A rack slides 8 mm each way from its middle and turns the pinion of a pneumatic actuator. Its axis and middle are the datum. The pinion's axis crosses 13.8 mm above; it has 24 teeth of module 0.8, 20° pressure angle, 20.6 mm across the tips, thinned by 0.06 mm, and the pair should have 0.12 mm of play in all. Below, a greased bronze saddle of 6.38 mm radius supports the rack, its lowest point 6.35 mm under the axis. A piston sits at each end, its face 19.05 mm from the middle, with a socket 6.35 mm across and 8.5 mm deep. A vertical 3/32 in roll pin, 4 mm beyond that face, joins the two. Either piston pushes with up to 294 N. Plan for 5,000 a year.

The saddle calls for a round back, so I start from bar ground to 12.7 mm. It is prehardened 42CrMo4, which needs no heat treatment after the teeth are cut and so doesn't warp. The spigots are turned to 6.31 × 8 mm, and the flat, pin holes and teeth are cut.

The pitch line lies 13.8 - 9.6 = 4.2 mm above the axis, and the flat 0.8 mm above that. The bar is then 7.8 mm wide at the tooth tips and 11 mm at their roots. With the full 294 N on one tip, bending at the root is 294 × 1.8 / 6.8 mm³ = 78 MPa.

The pinion's tips dip below the flat 5.4 mm to each side, so with 8 mm of travel the gaps must reach 13.4 mm from the middle. Thirteen gaps reach 16 mm. Each is 0.06 mm wider than half the pitch, the rack's share of the play.

The shoulders take the pistons' push, so the pins only keep the pistons on.

The part in build123d (millimetres):

```python
"""Rack. Its axis is z, with its middle at z = 0; x points up, toward the pinion."""

from math import pi, radians, tan
from build123d import *

INCH = 25.4
LEAD_IN = 0.3  # chamfer of bores and of what goes into them
SHAFT_Z = 31.8
CYLINDER_Z = 18
MODULE, TEETH, PRESSURE_ANGLE = 0.8, 24, 20
BACKLASH = 0.06  # off the pinion's teeth and the rack's alike: runs with the centres 0.15 off
PITCH_R = MODULE * TEETH / 2
RACK_D, RACK_L, RACK_GAPS = INCH / 2, 1.5 * INCH, 13
RACK_PITCH = pi * MODULE
PITCH_LINE = SHAFT_Z - CYLINDER_Z - PITCH_R  # above the rack's axis
RACK_FLAT = PITCH_LINE + MODULE
SOCKET_D = INCH / 4
SPIGOT_D, SPIGOT_L = SOCKET_D - 0.04, 8
PIN_HOLE_D = 2.4
PIN_AT = 4  # from the rack's shoulder


def half_section(*corners):
    """The half section of a round piece about z. A corner is (diameter, z), or (diameter, z, chamfer)."""
    with BuildSketch(Plane.XZ, mode=Mode.PRIVATE) as section:
        with BuildLine():
            Polyline([(d / 2, z) for d, z, *_ in corners], close=True)
        make_face()
        for d, z, size in (corner for corner in corners if len(corner) == 3):
            chamfer(section.vertices().sort_by_distance((d / 2, z, 0))[0], size)
    return section.sketch


shoulder, end = RACK_L / 2, RACK_L / 2 + SPIGOT_L
slope, half_gap = tan(radians(PRESSURE_ANGLE)), (RACK_PITCH / 2 + BACKLASH) / 2
depth = 1.25 * MODULE
with BuildPart() as rack:
    revolve(half_section(
        (0, -end), (SPIGOT_D, -end, LEAD_IN), (SPIGOT_D, -shoulder), (RACK_D, -shoulder, LEAD_IN),
        (RACK_D, shoulder, LEAD_IN), (SPIGOT_D, shoulder), (SPIGOT_D, end, LEAD_IN), (0, end)), Axis.Z)
    split(bisect_by=Plane.YZ.offset(RACK_FLAT), keep=Keep.BOTTOM)
    # Teeth
    with BuildSketch(Plane.XZ), Locations((PITCH_LINE, 0)), GridLocations(0, RACK_PITCH, 1, RACK_GAPS):
        Polygon((-depth, -half_gap + depth * slope), (depth, -half_gap - depth * slope),
                (depth, half_gap + depth * slope), (-depth, half_gap - depth * slope), align=None)
    extrude(amount=RACK_D / 2, both=True, mode=Mode.SUBTRACT)
    # Roll pin holes
    with BuildSketch(Plane.YZ), GridLocations(0, RACK_L + 2 * PIN_AT, 1, 2):
        Circle(PIN_HOLE_D / 2)
    extrude(amount=RACK_D / 2, both=True, mode=Mode.SUBTRACT)

result = rack.part
```
